- Sweeps a litter bed, lifts one sample (20 to 50 mm, 0.1 kg), sheds grains up to 3 mm, then tips the sample backward into a bin.
- Datum: shaft axis; y across.
- Shaft: flat 4 mm in front of the axis, M4 threads at y = -76, -60, 52 and 68. Lowered, the flat leans 9 degrees, its upper end to the rear.
- Bed: floor 79 mm below the axis, sides at y = ±87.
- Stops behind the scoop: 43 mm below the axis, y = ±72 to ±84.
- Tipped 135 degrees from lowered: the bin's front wall is 33.5 mm behind the axis, its rim 56 mm below.
- Leads hang 92 mm from the axis during tipping.
- Load: 30 N rearward at the lower edge, 90 N in a jam.
- Wet, washed. One a year.

One sheet does both jobs: the part below the shaft scoops, the part above becomes the chute. It is 1.5 mm aluminium 5052-H32, laser-cut. This alloy takes the tight 1.5 mm bend and stands washing.

The back is 106.4 mm long and hangs 53.5 mm below its top edge. Tipped, that edge lands just above the bin's front wall, 15 mm over the rim. The 35.4 mm lip is bent forward 38 degrees; it runs 1.5 mm above the floor, and its edge swings at 87 mm, inside the leads.

The width of 166 mm leaves 4 mm to each side of the bed and reaches both stops. Slots of 5 x 20 mm let grains through and hold samples. They are staggered, 8 mm apart, and four also take the screws. Where they overlap, 66 mm of metal remains: 90 N gives a mean 125 MPa at the stops, more beside them; a jam is to be tested.

CAD program (CadQuery, mm):

```python
"""Scoop, lying with its back's rear face on z = 0 and its top edge at x = 0; the shaft's axis runs along y at x = 53.5, z = -4."""

import math
import cadquery as cq

SCOOP_W, SCOOP_T, SCOOP_BACK, SCOOP_LIP = 166, 1.5, 106.4, 35.4  # the two flats
SCOOP_BEND = 38
SCOOP_R = 1.5
SCOOP_K = 0.38
SCOOP_ARC = math.radians(SCOOP_BEND) * (SCOOP_R + SCOOP_K * SCOOP_T)
SCOOP_L = SCOOP_BACK + SCOOP_ARC + SCOOP_LIP
SLOT_W, SLOT_L, SLOT_ACROSS, SLOT_ALONG, SLOT_COLUMNS = 5, 20, 8, 25, 20
SCOOP_HANG = 53.5  # top edge to the shaft
SLOT_Y = [(k - (SLOT_COLUMNS - 1) / 2) * SLOT_ACROSS for k in range(SLOT_COLUMNS)]
SLOTS = [(SCOOP_HANG + (row - k % 2 / 2) * SLOT_ALONG, y) for k, y in enumerate(SLOT_Y) for row in range(-2, 4 + k % 2)]


def span(x0, x1, y0, y1):
    """A rectangle between two x and two y, as thick as the sheet."""
    return cq.Workplane("XY").center((x0 + x1) / 2, (y0 + y1) / 2).rect(abs(x1 - x0), abs(y1 - y0)).extrude(SCOOP_T)


def scoop_blank():
    """The flat sheet with its staggered slots; x runs from the top edge to the lip's edge."""
    slots = cq.Workplane("XY").pushPoints(SLOTS).slot2D(SLOT_L, SLOT_W).extrude(SCOOP_T)
    return span(0, SCOOP_L, -SCOOP_W / 2, SCOOP_W / 2).edges("|Z").fillet(1.5).cut(slots)


blank = scoop_blank()
fold = (SCOOP_BACK, 0, SCOOP_T + SCOOP_R), (SCOOP_BACK, -1, SCOOP_T + SCOOP_R)
back = blank.intersect(span(0, SCOOP_BACK, -SCOOP_W, SCOOP_W))
lip = blank.intersect(span(SCOOP_BACK + SCOOP_ARC, SCOOP_L, -SCOOP_W, SCOOP_W))
middle = blank.intersect(span(SCOOP_BACK, SCOOP_BACK + SCOOP_ARC / 2, -SCOOP_W, SCOOP_W))
webs = middle.faces(">X").translate((-SCOOP_ARC / 2, 0, 0)).vals()
bend = cq.Workplane("XY").newObject([cq.Solid.revolve(web, SCOOP_BEND, cq.Vector(*fold[0]), cq.Vector(*fold[1])) for web in webs])

result = back.union(bend).union(lip.translate((-SCOOP_ARC, 0, 0)).rotate(*fold, SCOOP_BEND))
```
